Rubber stoppers climb a ramp inside a vibrating bowl. This part lets only upright ones through to the stoppering station, in two rows. The rest fall back into the bowl.

Datum: the bowl's axis, on the notch in its rim where the part is welded.
- Stoppers are 5.1 mm across and 7 mm high, closed at one end and hollow at the other. Upright means closed end down.
- The notch is 8 mm deep and runs from −135° to −80°. The bowl's wall is 178 mm in radius inside and 180 mm outside.
- The ramp arrives at −135°, between 148 and 178 mm radius, with its top at 2.5 mm.
- A track with two lanes takes over at y = −188 mm. The lanes run along −y at x = 8.2 and 16.6 mm, their floors at 2 mm. A flat cover lies on the track from the same line on, its underside at 9.5 mm.
- A thin fence can be welded on top, over each row.
- Up to 80 stoppers a minute. Sterilised. Ten a year.

Sorting has to come from shape alone. I cut the part from 8 mm plate of 316, mill its lanes from above and its windows from below, and polish it.

The floor is 2.5 mm thick, level with the ramp and 0.5 mm above the track, so stoppers only step down. A pointed wall parts the stream into two lanes, 13 mm wide at first.

The first ledge is 3.4 mm wide, with 2.5 mm scallops along its edge. A closed end bridges them; a hollow rim drops in and the stopper falls. The second ledge is 2 mm wide, less than a stopper's half width of 2.55 mm, so every one tips inward. A standing one leans on the fence, and a lying one slips under it.

The windows are at least 9.4 mm wide. A stopper measures 8.7 mm across its corners, so it falls through any way up. After them the lanes narrow to 5.6 mm and bend toward the track. The ledges still need tuning with real stoppers.

I ask the designer of the track's cover to cut it back 6 mm from the track's end. On my floor the stoppers' tops stand at 2.5 + 7 = 9.5 mm, level with the cover's underside, and the bowl shakes them higher, so they would catch on a cover that starts at the track's end. My floor ends 1 mm before the track, so a stopper has stepped down once its front is 5.1 − 1 = 4.1 mm along it. It then goes under the cover at 2 + 7 = 9 mm, with 0.5 mm to spare.

CAD program (CadQuery, mm):

```python
"""Selector. Only a stopper that stands on its closed end passes. One on its hollow end drops into the scallops of the first ledge, and falls back.
The second ledge is so narrow that all tip inward: the fence catches one that stands, and one that lies falls under it."""

import math
import cadquery as cq

NEST_PITCH = (20, 18)
HEADS_AT = (268, -60)
HEADS = cq.Location((*HEADS_AT, 0), (0, 0, 12))
PAIR = [cq.Location((0, way * NEST_PITCH[1] / 2, 0)) for way in (-1, 1)]
SWING_AT = (328, -255)
SWING_ANGLE = 40
TO_HEADS = (HEADS_AT[0] - SWING_AT[0], HEADS_AT[1] - SWING_AT[1])
SWUNG = cq.Location((*SWING_AT, 0), (0, 0, math.degrees(math.atan2(TO_HEADS[1], TO_HEADS[0]))))
POCKETS = [SWUNG.inverse * HEADS * head for head in PAIR]
SWING = SWUNG * cq.Location((0, 0, 0), (0, 0, -SWING_ANGLE))  # at rest its pockets lie under the track
BOWL_AT = (395, 370)
BOWL_D = 360
BOWL_T = 2
LANE_W = 5.6
RAMP_START = -135
SELECTOR_SPAN, SELECTOR_FLOOR, SELECTOR_H, SELECTOR_IN, SELECTOR_END, LANE_ROOM, LANE_WALL = 55, 2.5, 8, 148, -187, 13, 2
SCALLOPS, LEDGE, NARROWS, LANE_TURNS = (3.4, 8, 17), (2, 23, 31), (35, 40), (12, 26.3)  # each ledge's width, and from and to how many degrees along the selector
SCALLOP_D = 2.5
SCALLOP_PITCH = 3.2
WINDOW_REACH = 12.8


def polar(r, degrees, centre=(0, 0)):
    a = math.radians(degrees)
    return (centre[0] + r * math.cos(a), centre[1] + r * math.sin(a))


def sector(inner, outer, start, end):
    """A part of a ring, as a closed profile."""
    middle = (start + end) / 2
    return (
        cq.Workplane("XY")
        .moveTo(*polar(inner, start))
        .lineTo(*polar(outer, start))
        .threePointArc(polar(outer, middle), polar(outer, end))
        .lineTo(*polar(inner, end))
        .threePointArc(polar(inner, middle), polar(inner, start))
        .close()
    )


def arc_slot(r, width, start, end):
    """A slot along an arc, with round ends, as a closed profile."""
    inner, outer, middle = r - width / 2, r + width / 2, (start + end) / 2
    return (
        cq.Workplane("XY")
        .moveTo(*polar(outer, start))
        .threePointArc(polar(outer, middle), polar(outer, end))
        .threePointArc(polar(width / 2, end + 90, polar(r, end)), polar(inner, end))
        .threePointArc(polar(inner, middle), polar(inner, start))
        .threePointArc(polar(width / 2, start - 90, polar(r, start)), polar(outer, start))
        .close()
    )


LANES = [(SWING * pocket).toTuple()[0] for pocket in POCKETS]
TRACK_X = round((LANES[0][0] + LANES[1][0]) / 2)
LANE_WALLS = [BOWL_D / 2 - BOWL_T - k * (LANE_ROOM + LANE_WALL) for k in range(2)]  # the radius of each lane's outer wall


def selector_lane(wall, turn, x):
    """Wide along both ledges, then one stopper wide; a reverse arc turns it toward the track."""
    r = wall - LANE_W / 2
    centre = (x - turn, -math.sqrt((r + turn) ** 2 - (x - turn) ** 2))
    leaves = math.degrees(math.atan2(centre[1], centre[0]))
    start = RAMP_START - 1
    wide_end, narrow_start = (RAMP_START + a for a in NARROWS)
    meets = leaves + 180
    near, far = turn - LANE_W / 2, turn + LANE_W / 2
    return (
        cq.Workplane("XY", origin=(0, 0, SELECTOR_FLOOR))
        .moveTo(*polar(wall, start))
        .threePointArc(polar(wall, (start + leaves) / 2), polar(wall, leaves))
        .threePointArc(polar(near, meets / 2, centre), polar(near, 0, centre))
        .lineTo(x - LANE_W / 2, centre[1] - 6)
        .lineTo(x + LANE_W / 2, centre[1] - 6)
        .lineTo(*polar(far, 0, centre))
        .threePointArc(polar(far, meets / 2, centre), polar(far, meets, centre))
        .threePointArc(polar(wall - LANE_W, (leaves + narrow_start) / 2), polar(wall - LANE_W, narrow_start))
        .lineTo(*polar(wall - LANE_ROOM, wide_end))
        .threePointArc(polar(wall - LANE_ROOM, (wide_end + start) / 2), polar(wall - LANE_ROOM, start))
        .close()
        .extrude(SELECTOR_H)
    )


def scallops():
    ledge, start, end = SCALLOPS
    steps = {wall - ledge: math.degrees(SCALLOP_PITCH / (wall - ledge)) for wall in LANE_WALLS}
    return [polar(r, RAMP_START + start + k * step) for r, step in steps.items() for k in range(int((end - start) / step) + 1)]


def on_rim(edge):
    at = edge.Center()
    return abs(math.hypot(at.x, at.y) - BOWL_D / 2) < 0.01 and 0 < at.x < 24


selector = (
    sector(SELECTOR_IN, BOWL_D / 2, RAMP_START + 0.04, RAMP_START + SELECTOR_SPAN - 0.04)
    .extrude(SELECTOR_H)
    .union(
        cq.Workplane("XY", origin=(TRACK_X - BOWL_AT[0], SELECTOR_END, 0))
        .box(21, 16, SELECTOR_H, centered=(True, False, False))
    )
    .edges("|Z")
    .filter(on_rim)
    .fillet(4)
)

for wall in LANE_WALLS:
    for ledge, start, end in (SCALLOPS, LEDGE):
        window = arc_slot(wall - (WINDOW_REACH + ledge) / 2, WINDOW_REACH - ledge, RAMP_START + start, RAMP_START + end)
        selector = selector.cut(window.extrude(SELECTOR_H))
selector = selector.cut(cq.Workplane("XY").pushPoints(scallops()).circle(SCALLOP_D / 2).extrude(SELECTOR_H))

for wall, turn, lane in zip(LANE_WALLS, LANE_TURNS, LANES):
    selector = selector.cut(selector_lane(wall, turn, lane[0] - BOWL_AT[0]))

nose = LANE_WALLS[1] + LANE_WALL / 2  # the wall between the lanes parts the stream
for way in (-1, 1):
    selector = selector.cut(
        cq.Workplane("XY", origin=(0, 0, SELECTOR_FLOOR))
        .polyline([
            polar(nose, RAMP_START),
            polar(nose + way * 2, RAMP_START),
            polar(nose + way * 2, RAMP_START + 4),
            polar(nose + way * 0.2, RAMP_START + 0.4),
        ])
        .close()
        .extrude(SELECTOR_H)
    )

result = selector
```
